- Connects one pin of a C14 plug to a bus rail inside a C13 outlet. 36 per product, 720,000 a year.
- Datum: front face of the plate behind it, on the pin's axis.
- Pin: 4 × 2 mm, arriving from the front.
- Rail: 0.8 mm thick, on edge, from 4.2 to 10.5 mm behind the datum. It is pressed in from behind and must stay put until it is soldered.
- The plate is 1.5 mm thick, with a window of 4.7 × 4.2 mm round the axis, its front edges chamfered by 0.6 mm.
- The cavity is 5.2 mm square round the axis and 18 mm long, and opens to one side for a body; a ledge there starts 4.9 mm ahead of the datum.
- Neighbouring poles lie 7 mm away across the pin's thickness; keep 3 mm between contact bodies.
- 10 A continuous.
- Pulling the pin out should take 3.3 to 13 N.

One strip has to be spring and conductor at both ends, so it is phosphor bronze, spring temper, 0.65 mm thick, from a progressive die and tinned for the solder.

The middle is a U, 4.8 mm long, which fits between plate and ledge. Its inside radius is 1.3 mm, two thicknesses, so the hard strip does not crack. That makes it 3.9 mm high and leaves 3.1 mm to the next pole.

Forward, two leaves 4.4 mm wide close to 1.4 mm, with lips flared 30 degrees to catch the pin. A 2 mm pin opens each by 0.3 mm. I estimate 10 N a leaf, so withdrawal takes 2 × 10 × 0.3 = 6 N. The stress at the leaf's root is estimated at 480 MPa against a spring limit of 550; both figures need testing.

Rearward, two tines pass through the window and lie on the rail over about 3 mm. Tines 0.8 mm apart, the rail's own thickness, would touch it without gripping, and it could slip out before it is soldered. So each tine is bent 2.5 degrees further in at its root, which leaves 0.2 mm between them at the narrowest. The rail spreads each by about 0.3 mm, against an estimated 6 N, and needs no fixture for soldering.

CAD program (CadQuery, mm):

```python
"""Socket contact. Two leaves take the pin, which comes down the z axis, and two tines the rail; z = 0 is the front face of the plate behind it."""

from math import cos, radians, sin, tan
import cadquery as cq

WALL = 1.5
STRIP, STRIP_R, LEAF_R = 0.65, 1.3, 0.7  # spring-temper phosphor bronze
BOX_H, BOX_L, SPINE_X = 2 * (STRIP + STRIP_R), 4.8, 2.5  # a U about SPINE_X; 3 stays clear between poles
LEAF_W, LEAF_ROOT, LEAF_L, LEAF_GAP = 4.4, 6, 6.7, 1.3  # a 2 mm pin spreads each leaf by 0.3, against 10 N
FLARE_L, FLARE_ANGLE = 1.3, 30  # the lips end 5.5 behind the outlet's face
TINE_ROOT, TINE_L, GRIP_L = WALL, 4, 3.5  # the fork that grips the rail
TINE_FREE = 2.5  # degrees by which each tine is bent further in than it sits on the rail, to press with 6 N
RAIL_T = 0.8


def left_side(points, thickness, radius):
    """Left face of bent sheet: its start, the two ends of each bend, and its end."""
    line = [cq.Vector(*p) for p in points]
    ways = [(b - a).normalized() for a, b in zip(line, line[1:])]
    offsets = [cq.Vector(-w.y, w.x) * (thickness / 2) for w in ways]
    side = [line[0] + offsets[0]]
    for i, corner in enumerate(line[1:-1]):
        setback = (radius + thickness / 2) * tan(ways[i].getAngle(ways[i + 1]) / 2)
        side.append(corner - ways[i] * setback + offsets[i])
        side.append(corner + ways[i + 1] * setback + offsets[i + 1])
    side.append(line[-1] + offsets[-1])
    return [(p.x, p.y) for p in side]


def bent(points, thickness, radius):
    """Section of bent sheet, from its middle line and inside radius."""
    sides = [left_side(line, thickness, radius) for line in (points, points[::-1])]
    section = cq.Workplane("YZ").moveTo(*sides[1][-1])
    for start, *bends, end in sides:
        section = section.lineTo(*start)
        for a, b in zip(bends[::2], bends[1::2]):
            section = section.lineTo(*a).tangentArcPoint(b, relative=False)
        section = section.lineTo(*end)
    return section.close()


def leaf_line():
    """Middle line of a contact's upper half: the tine's lip, grip and root, then the leaf's root, throat and lip."""
    wall, grip, throat = (BOX_H - STRIP) / 2, (RAIL_T + STRIP) / 2, (LEAF_GAP + STRIP) / 2
    knee, point = -TINE_ROOT - TINE_L, LEAF_ROOT + LEAF_L
    out, along = FLARE_L * sin(radians(FLARE_ANGLE)), FLARE_L * cos(radians(FLARE_ANGLE))
    tine = [(grip + out, knee - GRIP_L - along), (grip, knee - GRIP_L), (grip, knee)]  # as it sits on the rail
    c, s = cos(radians(TINE_FREE)), sin(radians(TINE_FREE))
    free = [(wall + (y - wall) * c + (z + TINE_ROOT) * s, (z + TINE_ROOT) * c - (y - wall) * s - TINE_ROOT) for y, z in tine]
    return [*free, (wall, -TINE_ROOT), (wall, LEAF_ROOT), (throat, point), (throat + out, point + along)]


contact = (
    cq.Workplane("XY", origin=(0, 0, -LEAF_R))
    .moveTo(0, BOX_H / 2)
    .lineTo(SPINE_X, BOX_H / 2)
    .threePointArc((SPINE_X + BOX_H / 2, 0), (SPINE_X, -BOX_H / 2))
    .lineTo(0, -BOX_H / 2)
    .lineTo(0, -STRIP_R)
    .lineTo(SPINE_X, -STRIP_R)
    .threePointArc((SPINE_X + STRIP_R, 0), (SPINE_X, STRIP_R))
    .lineTo(0, STRIP_R)
    .close()
    .extrude(BOX_L + 2 * LEAF_R)
)

# round corners where leaves and tines leave the U
corners = (
    cq.Workplane("XZ", origin=(LEAF_W, 0, BOX_L / 2))
    .rarray(1, BOX_L + LEAF_W, 1, 2)
    .rect(LEAF_W, LEAF_W)
    .extrude(BOX_H, both=True)
    .edges("|Y")
    .fillet(LEAF_R)
)
contact = contact.cut(corners)

leaf = bent(leaf_line(), STRIP, STRIP_R).extrude(LEAF_W / 2, both=True)
contact = contact.union(leaf).union(leaf.mirror("XZ"))

result = contact
```
